The first bone of an artificial ring finger is turned 90° by a 0.8 mm cord on its pad side and drawn back by a 0.5 mm one behind. Both run at x = -2.6 mm, 7.5 mm from the root pin, and end in spliced eyes. The pin, 3 mm, sits at y = 0 in a knuckle fork with a 9.5 mm slot, cheeks of 8 mm radius and a floor that ends at y = 0, 8.9 to 11.5 mm behind it. A 1.2 mm link runs from a 2.5 mm knuckle pin, 4.8 mm out and 6° behind the y axis, through the bone to the next one. At y = 39 that bone's 9 mm tongue, 7 mm in radius, turns 91° on a 3 × 18 pin; a 2.5 × 18 pin is also held there, 4.5 mm out and 10° behind. The cord pulls 106 N, or 318 N at stall. A fingertip 88 mm out may be pushed back with 5 N. A 1 mm silicone sleeve is stretched over the bone from y = 6. A 1 mm silicone web, bonded to the back of its cuff 12.3 mm behind the pin, closes the back of the root joint. Five a year.

The root tongue doubles as the cord's drum. It has 8.5 mm radius, and a groove 1.6 mm wide runs beside the link's 1.7 mm slot with about 1 mm of wall between them. The groove is open to pad and back, so both eyes can be laid in place before a short 2.5 mm dowel is pressed through them against a shoulder. A 1.5 mm hole behind the dowel lets it be pushed out again.

Pushed back, the finger must not hang on its cord. A heel 11.5 mm deep meets the end of the knuckle's floor: 5 N × 88 mm over about 10 mm is 44 N, or roughly 1 MPa. The pad side slants by 46° to leave room for the bend.

The far end is a fork with press seats for both pins, 0.05 mm under their size. Under the heel lies a small flat, level with the sleeve's cuff, to carry the web.

With slots crossing inside, it is sintered in PA12 without supports, then reamed.

The part in CadQuery (millimetres):

```python
"""Ring proximal."""

import math
import cadquery as cq

FAR = 120  # reach of a cutter that goes through everything
FIT = 0.2  # play a side where one print sits in another
MERGE = 1  # a feature reaches so far into the one that carries it
LEAD_IN = 0.4  # chamfer at the mouth of a bore
SIDE_FULLNESS = 2.4  # of every lofted section: 2 is an ellipse
CORD_D = 0.8
SKIN, STRETCH = 1, 0.2  # wall of the soft covers, and how far they are drawn into what they grip
FINGER = {"hinges": (8, 7, 7), "reliefs": (46, 47, 43), "heel": 11.5, "lever": 7.5, "groove": -2.6, "anchor": (10.5, -45),
          "cranks": ((4.8, 6, 4.2, 65), (4.5, 10, 4.7, 65))}
HEEL_FULLNESS = 6  # of the section at a heel
WAIST = 0.6
CREASE = 0.9
CREASE_HALF = 3.5
SLEEVE_START = 6
SEGMENT_STEP = 2.2
CUFF_END = 12
WEB_TAB = (12, 10.5)
PIVOT_D = 3
PIN_D = 2.5
PIN_LENGTH = 18
SHORT_PIN = 8
PIN_PRESS, PIN_RUN, PIN_PASS = 0.05, 0.1, 0.5  # a reamed seat is so much under its pin; a running bore, and a slot through a tongue, so much over it
PIN_VENT, ANCHOR_SHIFT = 1.5, 2  # the hole to push out the cords' pin; its middle lies so far toward their groove
TONGUE, HINGE_GAP, RIM_GAP = 9, 0.25, 0.4  # width; play beside it, and round the rim of any hinge, which prints rougher
LINK_EYE = 5
LINK_WIDTH = 3
LINK_SLOT = 1.7
CORD_SLIT, DRUM_RIM = 1.6, 1  # width of the cords' groove; its rim stands so far over their middle
WEB_Z = STRETCH - SKIN - FINGER["heel"]  # the back of a finger sleeve's cuff


def contour(row, count=24):
    """The closed outline of a row, square to y; it is widest at mid height."""
    y, x0, x1, z0, z1, below = row
    mid, fine = (z0 + z1) / 2, []
    for k in range(481):
        across, up = math.sin(k * math.pi / 240), -math.cos(k * math.pi / 240)
        u = math.copysign(round(abs(across), 12) ** (2 / (SIDE_FULLNESS if up > 0 else below)), across)
        z = mid + (z1 - mid if up > 0 else z0 - mid) * round(abs(up), 12) ** (2 / SIDE_FULLNESS)
        fine.append(cq.Vector((x0 + x1) / 2 + (x1 - x0) / 2 * u, y, z))
    run = [0]
    for a, b in zip(fine, fine[1:]):
        run.append(run[-1] + (b - a).Length)
    points = []
    for k in range(count):
        s = run[-1] * ((k + count // 12) % count) / count
        i = max(j for j in range(480) if run[j] <= s)
        points.append(fine[i] + (fine[i + 1] - fine[i]) * ((s - run[i]) / (run[i + 1] - run[i])))
    edge = cq.Edge.makeSpline(points, periodic=True, parameters=list(range(count + 1)))
    return cq.Wire.assembleEdges([edge])


def even(rows, step):
    """Rows at even steps, on curves that pass through the given ones and never overshoot them."""
    gaps = [math.hypot(b[0] - a[0], max(abs(v - u) for u, v in zip(a[1:5], b[1:5]))) for a, b in zip(rows, rows[1:])]
    rates = [[(v - u) / h for u, v in zip(a, b)] for a, b, h in zip(rows, rows[1:], gaps)]
    slopes = [rates[0], *([2 * p * q / (p + q) if p * q > 0 else 0 for p, q in zip(a, b)] for a, b in zip(rates, rates[1:])), rates[-1]]
    ends = [sum(gaps[:i]) for i in range(len(gaps) + 1)]
    count, out = round(ends[-1] / step), []
    for i in range(count + 1):
        s = i * ends[-1] / count
        k = max(j for j in range(len(gaps)) if ends[j] <= s)
        t, h = (s - ends[k]) / gaps[k], gaps[k]
        out.append([(1 + 2 * t) * (1 - t) ** 2 * a + t * (1 - t) ** 2 * h * p + t * t * (3 - 2 * t) * b + t * t * (t - 1) * h * q
                    for a, b, p, q in zip(rows[k], rows[k + 1], slopes[k], slopes[k + 1])])
    return out


def inset(rows, wall):
    """The rows of the room behind a wall."""
    out = []
    for k, row in enumerate(rows):
        a, b = rows[max(k - 1, 0)], rows[min(k + 1, len(rows) - 1)]
        sides = [row[i] + wall * math.hypot(1, (b[i] - a[i]) / (b[0] - a[0])) * (1 if i % 2 else -1) for i in range(1, 5)]
        out.append((row[0], *sides, *row[5:]))
    return out


def polar(radius, angle):
    """A point (y, z) of a digit's middle plane, so many degrees from its length toward its pad."""
    return radius * math.cos(math.radians(angle)), radius * math.sin(math.radians(angle))


def digit_row(y, size, less=0, crease=0):
    width, thick = size
    return (y, less - width / 2, width / 2 - less, less / 2 - thick / 2, thick / 2 - less / 2 - crease, SIDE_FULLNESS)


def heeled(row):
    """The same row at a root, where the back is deeper and squarer."""
    y, x0, x1, _, z1, _ = row
    return (y, x0, x1, WEB_Z, z1, HEEL_FULLNESS)


def between(a, b):
    return (a[0] + b[0]) / 2, (a[1] + b[1]) / 2


def hinge_relief(side, angle):
    """All that lies beyond a segment's end face: square at the back, where it stops the joint, and slanted toward the pad."""
    reach = FAR / 4
    slant = reach * math.tan(math.radians(angle))
    points = [(0, -reach), (0, 0), (-side * slant, reach), (side * reach, reach), (side * reach, -reach)]
    return cq.Workplane("YZ", origin=(-reach, 0, 0)).polyline(points).close().extrude(2 * reach)


def hinge_disc(radius, width, center=(0, 0, 0)):
    x, y, z = center
    return cq.Workplane("YZ", origin=(x - width / 2, y, z)).circle(radius).extrude(width)


def turned(profile, origin=(0, 0, 0)):
    """The solid of revolution about x of a profile of (x, radius)."""
    return cq.Workplane("XY", origin=origin).polyline(profile).close().revolve(360, (0, 0, 0), (1, 0, 0))


length, near, far, after = 39, (20.5, 20.5), (24, 20.5), (24, 19.5)
radius, next_radius = FINGER["hinges"][:2]
relief, next_relief = FINGER["reliefs"][:2]
fork, back, tongue, _ = FINGER["cranks"][0]
next_fork, next_back, _, _ = FINGER["cranks"][1]

rows = [heeled(digit_row(-radius - MERGE, near, 0, CREASE)),
        heeled(digit_row(CREASE_HALF, near, WAIST / 4, CREASE)),
        heeled(digit_row(CUFF_END, near, WAIST / 4)),
        digit_row(length - 2 * CREASE_HALF, far, WAIST),
        digit_row(length - CREASE_HALF, far, WAIST / 4, CREASE),
        digit_row(length + next_radius + MERGE, between(far, after), WAIST, CREASE)]
sections = [contour(row) for row in even(inset(rows, SKIN - STRETCH), SEGMENT_STEP)]
segment = cq.Workplane(obj=cq.Solid.makeLoft(sections))

# A round tongue, slit for the links
drum = FINGER["lever"] + DRUM_RIM
segment = segment.cut(hinge_relief(-1, relief).cut(hinge_disc(drum, TONGUE).edges("%CIRCLE").chamfer(LEAD_IN)))
for side in (-1, 1):
    segment = segment.cut(hinge_disc(radius + RIM_GAP, PIN_LENGTH, (side * (TONGUE + PIN_LENGTH) / 2, 0, 0)))
segment = segment.cut(hinge_disc(drum + RIM_GAP, LINK_SLOT))

r, end, lead, beyond = (PIVOT_D + PIN_RUN) / 2, TONGUE / 2, LEAD_IN / 2, 0.5
segment = segment.cut(turned([(-end - beyond, 0), (-end - beyond, r + lead), (-end, r + lead), (-end + lead, r),
                              (end - lead, r), (end, r + lead), (end + beyond, r + lead), (end + beyond, 0)]))

# The fork's link pin passes the tongue in an arc
half, first, last = (PIN_D + PIN_PASS) / 2, -back, -back - 2 * relief
arc_slot = (
    cq.Workplane("YZ", origin=(-TONGUE / 2 - HINGE_GAP, 0, 0))
    .moveTo(*polar(fork + half, first))
    .threePointArc(polar(fork + half, (first + last) / 2), polar(fork + half, last))
    .tangentArcPoint(polar(fork - half, last), relative=False)
    .threePointArc(polar(fork - half, (first + last) / 2), polar(fork - half, first))
    .tangentArcPoint(polar(fork + half, first), relative=False)
    .close()
    .extrude(TONGUE + 2 * HINGE_GAP)
)
segment = segment.cut(arc_slot)

# Two round cheeks. The pins' seats go right through, so that a punch drives them out.
y, z = polar(next_fork, -next_back)
segment = (
    segment
    .cut(hinge_relief(1, next_relief).cut(hinge_disc(next_radius, FAR)).translate((0, length, 0)))
    .cut(hinge_disc(next_radius + RIM_GAP, TONGUE + 2 * HINGE_GAP, (0, length, 0)))
    .cut(hinge_disc((PIVOT_D - PIN_PRESS) / 2, FAR / 2, (0, length, 0)))
    .cut(hinge_disc((PIN_D - PIN_PRESS) / 2, FAR / 2, (0, length + y, z)))
)

low, high = -fork - LINK_WIDTH / 2, tongue + LINK_EYE / 2
segment = segment.cut(cq.Workplane(origin=(0, 0, low)).box(LINK_SLOT, length, high - low, centered=(True, False, False)))

# A flat under a knuckle or a heel, level with the cuff, on which the web lies
web_pad = (
    cq.Workplane(origin=(0, 0, WEB_Z))
    .box(WEB_TAB[0], SLEEVE_START - FIT, MERGE - FINGER["heel"] - WEB_Z, centered=(True, False, False))
    .faces("<Z").edges("|X").chamfer(LEAD_IN)
)
segment = segment.union(web_pad)

# The drum's groove opens the segment to pad and back, so that the cords' eyes can be laid round their pin
anchor = (math.copysign(ANCHOR_SHIFT, FINGER["groove"]), *polar(*FINGER["anchor"]))
cord_slit = (
    cq.Workplane(origin=(FINGER["groove"], -FAR / 4, 0))
    .box(CORD_SLIT, FAR / 4 + anchor[1] + PIN_D + CORD_D, FAR / 2, centered=(True, False, True))
    .cut(hinge_disc(FINGER["lever"] - CORD_D / 2, FAR))
)
segment = segment.cut(cord_slit)

# The cords' pin is pressed in from +x against a shoulder
r, vent, end = (PIN_D - PIN_PRESS) / 2, PIN_VENT / 2, SHORT_PIN / 2
cone = (r - vent) * math.tan(math.radians(31))  # of the drill's point
anchor_seat = turned([(FAR / 4, 0), (FAR / 4, r), (-end, r), (-end - cone, vent), (-FAR / 4, vent), (-FAR / 4, 0)], anchor)

result = segment.cut(anchor_seat)
```
